This is the rotating shell of a drone's outrunner motor. It joins magnets, shaft and propeller. Heights count from the motor's mounting face.

- Flux ring to hold: 28.45 mm outside, from 5.3 to 13 mm.
- Fourteen magnets are glued in the ring, each 19 degrees wide, from 5.8 to 13.8 mm, between 23.5 and 25.56 mm diameter. They need even spacing and an end stop.
- Shaft: 5.23 mm diameter, with a 7.6 mm collar whose top is at 15.1 mm.
- Propeller hub, 13.2 mm across, seats at 19.5 mm and is driven by friction.
- Stator inside: 23 mm diameter; its coils reach 14.5 mm. They need cooling air.
- A 36 mm circle round the axis is free.
- Torque 0.2 N m, speed 25,000 rpm; must be balanced.
- Light weight matters. 800 a year.

I make the bell in one piece from 7075 aluminium, so that ring bore and shaft bore keep a common axis. It is turned, then milled from both sides.

The 28.4 mm bore takes the ring with a 0.05 mm press; the outside is 30 mm, leaving a 0.8 mm wall. Above the ring, fourteen pockets 0.8 mm deep form a comb. They space the magnets and stop them at 13.8 mm, so no jig is needed for gluing.

The roof is opened for air, leaving five pairs of slanted spokes, 1.2 mm wide. Each pair forms a V, so torque pulls one spoke and pushes the other. At the rim 0.2 N m is 15 N over ten spokes. The roof's underside at 15.1 mm clears the coils by 0.6 mm and rests on the shaft's collar.

The propeller seat is 12.2 mm across. The comb's bore doubles as the land for balancing putty.

The model, in CadQuery:

```python
"""Motor bell. The bore of the comb, behind the windows, is the land for balancing putty."""

import math
import cadquery as cq

STATOR_Z = 5.8
MAGNETS = 14
MAGNET_ARC = 19
MAGNET_H = 8
COMB_R, COMB_PLAY, COMB_CORNER = 12.1, 0.4, 0.78  # teeth in the bell that space the magnets; play in degrees
RING_D = 28.4
RING_TOP = 13
LEAD_IN = 0.3
BELL_D, BELL_FOOT, BELL_CEILING, BELL_RIM, BELL_RIM_R, BELL_CROWN, SEAT_D, SEAT_Z = 30, 5.3, 15.1, 16.3, 13.8, 18.5, 12.2, 19.5
SPOKE_PAIRS = 5
SPOKE_W = 1.2
SPOKE_ROOT_R = 5.6
SPOKE_SWEEP = 25.5
WINDOW_R = (6.2, 13.2)
WINDOW_FLOOR = BELL_CEILING - 0.1
SHAFT_SEAT_D = 5.2


def turned(profile):
    """A round piece, from its section as (radius, z) corners."""
    return cq.Workplane("XZ").polyline(profile).close().revolve(360, (0, 0), (0, 1))


def bell_windows():
    windows = cq.Workplane("XY", origin=(0, 0, WINDOW_FLOOR)).circle(WINDOW_R[1]).circle(WINDOW_R[0]).extrude(SEAT_Z)
    for side in (-1, 1):
        sweep = math.radians(side * SPOKE_SWEEP)
        root = cq.Vector(SPOKE_ROOT_R, 0, 0)
        end = cq.Vector(BELL_RIM_R * math.cos(sweep), BELL_RIM_R * math.sin(sweep), 0)
        lean = math.degrees(math.atan2((end - root).y, (end - root).x))
        middle = (root + end) * 0.5
        spoke = (
            cq.Workplane("XY")
            .rect((end - root).Length + 0.6, SPOKE_W)
            .extrude(SEAT_Z)
            .rotate((0, 0, 0), (0, 0, 1), lean)
            .translate((middle.x, middle.y, WINDOW_FLOOR))
        )
        for i in range(SPOKE_PAIRS):
            windows = windows.cut(spoke.rotate((0, 0, 0), (0, 0, 1), i * 360 / SPOKE_PAIRS))
    return (
        windows.edges("|Z")
        .filter(lambda e: abs(e.Center().y) > 0.01 or 0 < e.Center().x < 10)
        .fillet(0.85)
    )


def bell_outside():
    r = BELL_D / 2
    return [(SEAT_D / 2, SEAT_Z), (SEAT_D / 2, BELL_CROWN), (BELL_RIM_R, BELL_RIM + 0.2), (r - 0.6, BELL_RIM), (r, BELL_RIM - 1), (r, BELL_FOOT)]


def bell_inside():
    return [(RING_D / 2 + 0.2, BELL_FOOT), (RING_D / 2, BELL_FOOT + LEAD_IN), (RING_D / 2, RING_TOP), (COMB_R, RING_TOP), (COMB_R, BELL_CEILING),
            (SHAFT_SEAT_D / 2 + LEAD_IN, BELL_CEILING), (SHAFT_SEAT_D / 2, BELL_CEILING + LEAD_IN)]


def magnet_pocket():
    """Takes the top of one magnet; its corners lie behind the magnet, over the flux ring."""
    inner, outer, start, arc = COMB_R - 2, RING_D / 2 - 0.05, -COMB_PLAY / 2, MAGNET_ARC + COMB_PLAY

    def at(r, angle):
        return r * math.cos(math.radians(angle)), r * math.sin(math.radians(angle))

    return (
        cq.Workplane("XY", origin=(0, 0, RING_TOP))
        .moveTo(*at(inner, start))
        .lineTo(*at(outer, start))
        .threePointArc(at(outer, start + arc / 2), at(outer, start + arc))
        .lineTo(*at(inner, start + arc))
        .close()
        .extrude(STATOR_Z + MAGNET_H - RING_TOP)
        .edges("|Z")
        .filter(lambda e: math.hypot(e.Center().x, e.Center().y) > COMB_R)
        .fillet(COMB_CORNER)
    )


bell = turned([*bell_outside(), *bell_inside(), (SHAFT_SEAT_D / 2, SEAT_Z)]).cut(bell_windows())
pocket = magnet_pocket()
for i in range(MAGNETS):
    bell = bell.cut(pocket.rotate((0, 0, 0), (0, 0, 1), i * 360 / MAGNETS))

result = bell
```
